A cage with two graphics cards weighs about 3.5 kg and is lifted straight up out of a server by hand. It needs something to grip that disappears when the lid is on.

The cage's top is a 1 mm steel sheet. For each grip it has two slots, 5 mm long and 13 mm wide, with their centres 84 mm apart along the grip. Above the sheet 2 mm is free, below it 1.6 mm. When the lid is off there is no limit above. A cage has two grips, but someone will lift it by one and jerk it, so allow 70 N on each. The air around it is warm and dry.

We use eight in each server: 24,000 a year.

Only something flexible can lie within 2 mm and still let fingers under it. I cut a strap from 0.5 mm PET sheet with a rule die; a flat blank needs no other tool.

The strap is 12 mm wide and passes through the 13 mm slots. Its ends widen to 18 mm, so they catch under the sheet. They go in turned or curled, and no fastener is needed.

At rest it lies flat and takes up 0.5 mm above the sheet and 0.5 mm below. The T ends start 48 mm from the middle, 3.5 mm beyond the slots. That slack lets the middle rise by at least √(48.2² − 44.5²) = 18.5 mm, enough for fingers. At that angle 70 N puts 91 N into the strap, or 91 / (12 × 0.5) = 15 MPa, which PET carries easily.

CAD program (CadQuery, mm):

```python
"""Lifting strap, as it lies in the cage.

z counts from the server's underside; the cage's sheet lies from 83.5 to 84.5.
"""

import math

import cadquery as cq

T, R = 1, 1  # thickness of the cage's sheet, inside radius of the strap's bends
CAGE_TOP = 84.5
SHELF = CAGE_TOP - T
STRAP_SPAN = 42
STRAP_W = 12
STRAP_T = 0.5
END_W = 18

low = SHELF - STRAP_T
half = [(STRAP_SPAN + 12, low), (STRAP_SPAN + 2, low), (STRAP_SPAN - 2, CAGE_TOP)]

# the upper side's corners lie a little further out than the lower side's
miter = STRAP_T * math.tan(math.atan2(CAGE_TOP - low, 4) / 2)
upper = [
    (STRAP_SPAN + 12, SHELF),
    (STRAP_SPAN + 2 + miter, SHELF),
    (STRAP_SPAN - 2 + miter, CAGE_TOP + STRAP_T),
]
outline = (
    [(-x, z) for x, z in half]
    + half[::-1]
    + upper
    + [(-x, z) for x, z in upper[::-1]]
)


def at_bend(edge):
    return abs(edge.Center().x) < STRAP_SPAN + 6


strap = (
    cq.Workplane("XZ")
    .polyline(outline)
    .close()
    .extrude(STRAP_W / 2, both=True)
    .edges("|Y and (not (<Z or >Z))")
    .filter(at_bend)
    .fillet(R)
    .edges("|Y and (<Z or >Z)")
    .filter(at_bend)
    .fillet(R + STRAP_T)
)

# the T ends catch under the cage's top
ends = (
    cq.Workplane("XY", origin=(0, 0, low))
    .rarray(2 * (STRAP_SPAN + 9), (END_W + STRAP_W) / 2, 2, 2)
    .box(6, (END_W - STRAP_W) / 2, STRAP_T, centered=(True, True, False))
)

result = strap.union(ends, clean=False)
```
